A racing quadcopter's camera hangs between two mounts; this is the left one. The datum is the foot of the left front post, on its axis.

- The post is 30 mm tall between two plates. It is 6 mm across for 7 mm at each end and 4.6 mm at its waist. The mount goes on by hand, without fasteners, before the upper plate.
- The camera's flat side stands 9.56 mm inboard of the axis. It has two M2 holes, 7 mm apart and 4.6 mm deep.
- The upper hole is the tilt pivot, 12.35 mm ahead of the axis and 16.3 mm up. The lower hole is straight below it when the camera is level, and swings forward as the camera tilts up to 50°.
- The screws are M2 × 6 with heads 4 mm across and 1.6 mm high.

Screw pressure alone must hold the 12 g camera in 10 g turns. The mount should soften knocks. The shop cannot print flexible plastic. Make 1,000 a year.

Soft TPU does three jobs here: it stretches over the post, grips the camera by friction and takes up knocks. As it cannot be printed, it is injection moulded, with 1° of draft.

A 9 mm sleeve with a 5.8 mm bore grips the 6 mm post ends. It is 29.7 mm long, so the upper plate seats on the post and still traps the sleeve. A web joins it to a cheek 3.8 mm thick, whose inner face meets the camera. The sleeve can turn by hand, so the screws draw the cheek flat.

The pivot hole is 2.3 mm. An arc slot of the same width, 7 mm from it, spans 50°, and its ends are the stops. Both are recessed 1.8 mm deep and 4.5 mm wide to sink the heads. That leaves 2 mm of TPU under each head and 4 mm of screw in the camera. A 0.6 mm chamfer round the inner face helps the camera slide in.

The model, in CadQuery:

```python
"""Left camera mount. A sleeve on the standoff, a web, and a cheek. The sleeve turns by hand, so the camera's screws draw the cheek flat against its case."""

import math
import cadquery as cq

POST_RADIUS = 31.5
FRONT_ANGLE = 49.5  # of the arms, from the cross axis
PLATE_T = 2
ARM_T = 6
POST_LENGTH = 30
ARM_Z = PLATE_T
CLAMP_Z = ARM_Z + ARM_T
DECK_Z = CLAMP_Z + PLATE_T + 4 if False else CLAMP_Z + PLATE_T
LEAD_IN = 0.3  # at the mouths of bores
POST_D = 6
CAMERA_W = 21.8
PIVOT_Y, PIVOT_Z = -36.3, 26.3
TILT_MOST = 50
CAMERA_HOLE_PITCH = 7  # the upper hole is the pivot, the lower one follows the slot
DRAFT = 1
SLEEVE_BORE = POST_D - 0.2  # stretched over its standoff by hand
SLEEVE_D = 9
SLEEVE_LENGTH = POST_LENGTH - 0.3  # so that the top plate seats on the standoff
CHEEK_T, CHEEK_CHAMFER, CHEEK_LEAD_IN = 3.8, 0.8, 0.6
CHEEK_HEEL_Y, CHEEK_HEEL_R, CHEEK_THROAT_Y, CHEEK_THROAT_R = -3.5, 1, -7.7, 3
CHEEK_PROFILE = [(5, 2.4, 2), (5, 25.5, 2), (-3.5, 21.5, 6), (-18, 9.3, 6), (-16, 6.3, 6.5)]
PIVOT_HOLE, PIVOT_SPOT_D, PIVOT_SPOT_DEPTH = 2.3, 4.5, 1.8


def on_arm(angle, along, across=0):
    """A point of the rear left quarter, given along and across an arm at that angle."""
    a = math.radians(angle)
    return along * math.cos(a) - across * math.sin(a), along * math.sin(a) + across * math.cos(a)


def ahead(point):
    """The same point in the front left quarter."""
    return point[0], -point[1]


FRONT_POST = ahead(on_arm(FRONT_ANGLE, POST_RADIUS))
CHEEK_INNER = CAMERA_W / 2 - FRONT_POST[0]
CHEEK_OUTER = CHEEK_INNER + CHEEK_T
MOUNT_PIVOT = (PIVOT_Y - FRONT_POST[1], PIVOT_Z - DECK_Z)


def tangent_edge(first, second):
    """Start and end of the edge that touches two corner circles."""
    a, b, ra, rb = cq.Vector(*first[:2]), cq.Vector(*second[:2]), first[2], second[2]
    span, way = (b - a).Length, (b - a).normalized()
    left = cq.Vector(-way.y, way.x)
    lean = (ra - rb) / span
    out = way * lean - left * math.sqrt(1 - lean**2)
    return a + out * ra, b + out * rb


def outline(workplane, corners, grow=0):
    """A closed wire of tangent lines and arcs round the corner circles."""
    corners = [(x, y, r + grow) for x, y, r in corners]
    edges = [tangent_edge(a, b) for a, b in zip(corners, corners[1:] + corners[:1])]
    wire = workplane.moveTo(edges[-1][1].x, edges[-1][1].y)
    for (x, y, r), before, (start, end) in zip(corners, edges[-1:] + edges, edges):
        chord = (start - before[1]).normalized()
        middle = cq.Vector(x, y) + cq.Vector(chord.y, -chord.x) * r
        wire = wire.threePointArc(middle, start).lineTo(end.x, end.y)
    return wire.close()


def tilt_slot(width):
    """The arc that the camera's lower screw follows about the pivot, seen from the left."""
    def at(radius, angle):
        a = math.radians(angle)
        return MOUNT_PIVOT[0] + radius * math.cos(a), MOUNT_PIVOT[1] + radius * math.sin(a)

    near, far = CAMERA_HOLE_PITCH - width / 2, CAMERA_HOLE_PITCH + width / 2
    first, middle, last = -90 - TILT_MOST, -90 - TILT_MOST / 2, -90
    return (
        cq.Workplane("YZ", origin=(CHEEK_OUTER, 0, 0))
        .moveTo(*at(far, first))
        .threePointArc(at(far, middle), at(far, last))
        .tangentArcPoint(at(near, last), relative=False)
        .threePointArc(at(near, middle), at(near, first))
        .tangentArcPoint(at(far, first), relative=False)
        .close()
    )


def mount_plan():
    """The sleeve, the web and the cheek, seen from above."""
    reach = -POST_LENGTH
    return outline(cq.Workplane("XY"), [
        (0, 0, SLEEVE_D / 2),
        (CHEEK_INNER + CHEEK_HEEL_R, CHEEK_HEEL_Y, CHEEK_HEEL_R),
        (CHEEK_INNER + CHEEK_HEEL_R, reach, CHEEK_HEEL_R),
        (CHEEK_OUTER - CHEEK_HEEL_R, reach, CHEEK_HEEL_R),
        (CHEEK_OUTER + CHEEK_THROAT_R, CHEEK_THROAT_Y, -CHEEK_THROAT_R),
    ])


inner_face = cq.Workplane("YZ", origin=(CHEEK_INNER, 0, 0))
outer_face = cq.Workplane("YZ", origin=(CHEEK_OUTER, 0, 0))

# the outer chamfer, ahead of the web
outer_chamfer = (
    cq.Workplane("XY", origin=(CHEEK_INNER, CHEEK_THROAT_Y - POST_LENGTH, 0))
    .box(CHEEK_T, POST_LENGTH, POST_LENGTH, centered=False)
    .cut(outline(inner_face, CHEEK_PROFILE, CHEEK_T - CHEEK_CHAMFER).extrude(CHEEK_T, taper=45))
)

part = (
    outline(cq.Workplane("YZ"), CHEEK_PROFILE)
    .extrude(CHEEK_INNER, taper=DRAFT)
    .faces("<X").edges().chamfer(CHEEK_LEAD_IN)
    .intersect(mount_plan().extrude(SLEEVE_LENGTH))
    .cut(outer_chamfer)
    .union(cq.Workplane("XY").circle(SLEEVE_D / 2).extrude(SLEEVE_LENGTH))
)
part = (
    part.faces("<Z").workplane(origin=(0, 0, 0)).hole(SLEEVE_BORE)
    .faces("<Z").edges(cq.selectors.RadiusNthSelector(0)).chamfer(LEAD_IN)
)
part = (
    part.copyWorkplane(outer_face)
    .pushPoints([MOUNT_PIVOT])
    .cboreHole(PIVOT_HOLE, PIVOT_SPOT_D, PIVOT_SPOT_DEPTH, CHEEK_T)
    .cut(tilt_slot(PIVOT_HOLE).extrude(-CHEEK_T))
    .cut(tilt_slot(PIVOT_SPOT_D).extrude(-PIVOT_SPOT_DEPTH))
)

result = part
```
